A robot's tools bolt to this turning piece, and air tubes run through its middle. Distances are along its axis from the wrist centre.

- A bearing's inner ring, 70 mm bore, lies from 67 to 80 mm and must be clamped between this piece and a gear behind it.
- The gear's rim bears on that ring at 67. Inside the rim is a 70 mm recess for the end of this piece; its floor lies at 62.8 and has six M4 threads on a 61 mm circle, at 30°, 90° and so on.
- A 75 mm shaft seal runs from 83.2 to 91.2; a fixed lip with a 76 mm hole ends at 93.2.
- The fixed cap that carries this lip has a zero mark at 180°; this piece needs one on its rim to line up with it.
- Tools seat at 100, on a spigot for a 50 mm bore, with six M5 on a 61 mm circle at 0°, 60° and so on, and a 4 mm dowel on it at 15°.
- Torque 75 N m peak; tool 20 kg, centred 100 mm ahead and 100 mm aside.
- Abrasive grit reaches the seal.
- Yearly need: 100.

Everything here is round about one axis, so it is turned from pre-hardened 42CrMo4 tube. Screw and dowel holes are then drilled in one set-up.

The 70 mm neck runs from 63 to 80 and passes through the bearing. A shoulder at 80 presses on the inner ring. The neck ends 0.2 mm short of the floor of the gear's recess, so the six M4 screws load the ring and not the neck. To carry 75 N m by friction at 36 mm radius they need 75 / (0.12 × 0.036) = 17 kN, or 2.9 kN each.

Their 4 mm heads sit in wells 5 mm deep in the tool face, between the M5 threads. The wells leave about 1.7 mm to the 50 mm bore.

Grit under a seal lip cuts soft steel, so the 75 mm track is induction hardened to 55 HRC and ground. A 2.5 mm long cone leads the lip on without damage.

The part in build123d (millimetres):

```python
"""Tool flange."""

import math
from collections import namedtuple
from build123d import *

Bolts = namedtuple("Bolts", "d length grip points")  # a screwed joint; grip is what lies between head and tapped face
Ring = namedtuple("Ring", "bore outer width")  # a bearing or a shaft seal


def polar(r, angle):
    return r * math.cos(math.radians(angle)), r * math.sin(math.radians(angle))


def circle(pcd, count, start=0):
    return tuple(polar(pcd / 2, start + 360 * k / count) for k in range(count))


def facing(way, x=0, y=0, z=0):
    """A face at x, y, z whose own z looks along "+x", "-y" and so on."""
    normal = [(1 if way[0] == "+" else -1) * (way[1] == a) for a in "xyz"]
    return Plane((x, y, z), x_dir=(0, 1, 0) if way[1] == "x" else (1, 0, 0), z_dir=tuple(normal)).location


def up(z):
    return Pos(0, 0, z)


PITCH = {3: 0.5, 4: 0.7, 5: 0.8, 6: 1, 8: 1.25, 10: 1.5, 12: 1.75, 16: 2}
CLEARANCE = {3: 3.4, 4: 4.5, 5: 5.5, 6: 6.6, 8: 9, 10: 11, 12: 13.5, 16: 17.5}
HEAD = {3: 5.5, 4: 7, 5: 8.5, 6: 10, 8: 13, 10: 16, 12: 18, 16: 24}  # ISO 4762
LEAD = 0.5  # lead-in chamfer
MARK_D, MARK_DEPTH = 3, 2  # two zero marks line up across each joint and give the encoder its turn count
SEAL_CONE = 2.5
FLANGE_X = 100
WRIST_SEAL = Ring(75, 90, 8)
WRIST_BORE = 50
FLANGE_BOLTS, TOOL_BOLTS, TOOL_DOWEL = Bolts(4, 40, 32, circle(61, 6, 30)), Bolts(5, 16, 8, circle(61, 6)), polar(30.5, 15)
DOWEL_D = 4
DOWEL_L = 16
FLANGE_MARKS = [facing("-x", -WRIST_SEAL.bore / 2, 0, FLANGE_X - 3.5)]
FLANGE = [(WRIST_BORE, 63, LEAD), (70, 63, LEAD), (70, 80), (73, 80), (75, 80 + SEAL_CONE), (75, FLANGE_X, LEAD), (WRIST_BORE, FLANGE_X, LEAD)]


def chamfered(section):
    """The points (radius, z) of a half section, with its chamfers cut."""
    points, out = [Vector(p[0] / 2, p[1]) for p in section], []
    for k, p in enumerate(points):
        out += [p + (q - p).normalized() * section[k][2] for q in (points[k - 1], points[(k + 1) % len(points)])] if len(section[k]) > 2 else [p]
    return [(p.X, p.Y) for p in out]


def turned(section, face=Location(), mode=Mode.ADD, arc=360):
    """Revolves a half section about the z of a face."""
    with BuildSketch(Plane(face * Plane.XZ.location)) as half:
        with BuildLine():
            Polyline(*chamfered(section), close=True)
        make_face()
    return revolve(half.sketch.faces(), Axis(face.position, Plane(face).z_dir), arc, mode=mode)


def rod(d, start, end, face=Location(), points=((0, 0),), mode=Mode.ADD):
    with Locations(*[face * Pos(u, v, (start + end) / 2) for u, v in points]):
        Cylinder(d / 2, abs(end - start), mode=mode)


def bore(d, start, end, face=Location(), points=((0, 0),)):
    rod(d, start, end, face, points, Mode.SUBTRACT)


def thread_depth(bolts):
    return math.ceil(bolts.length - bolts.grip + 1.5 * PITCH[bolts.d])


def tapped(face, bolts, through=0):
    """Tapped holes under a face; blind ones have the tap drill's run-out."""
    bore(bolts.d, 0, -(through or thread_depth(bolts)), face, bolts.points)
    if not through:
        bore(bolts.d - PITCH[bolts.d], 0, -thread_depth(bolts) - 2 * PITCH[bolts.d], face, bolts.points)


def drilled(face, bolts, sunk=0):
    """Clearance holes through what lies on a face, and counterbores over them."""
    bore(CLEARANCE[bolts.d], 0, bolts.grip, face, bolts.points)
    if sunk:
        bore(HEAD[bolts.d] + (0.5 if bolts.d < 5 else 1), bolts.grip, bolts.grip + sunk, face, bolts.points)


def zero_marks(faces):
    for face in faces:
        bore(MARK_D, MARK_DEPTH, -MARK_DEPTH, face)


def dowel_holes(face, points, reach=DOWEL_L / 2):
    bore(DOWEL_D, 0, -reach - 1, face, points)


with BuildPart() as flange:
    turned(FLANGE)
    drilled(up(FLANGE[0][1]), FLANGE_BOLTS, sunk=6)
    tapped(up(FLANGE_X), TOOL_BOLTS)
    dowel_holes(up(FLANGE_X), [TOOL_DOWEL])
    zero_marks(FLANGE_MARKS)

result = flange.part
```
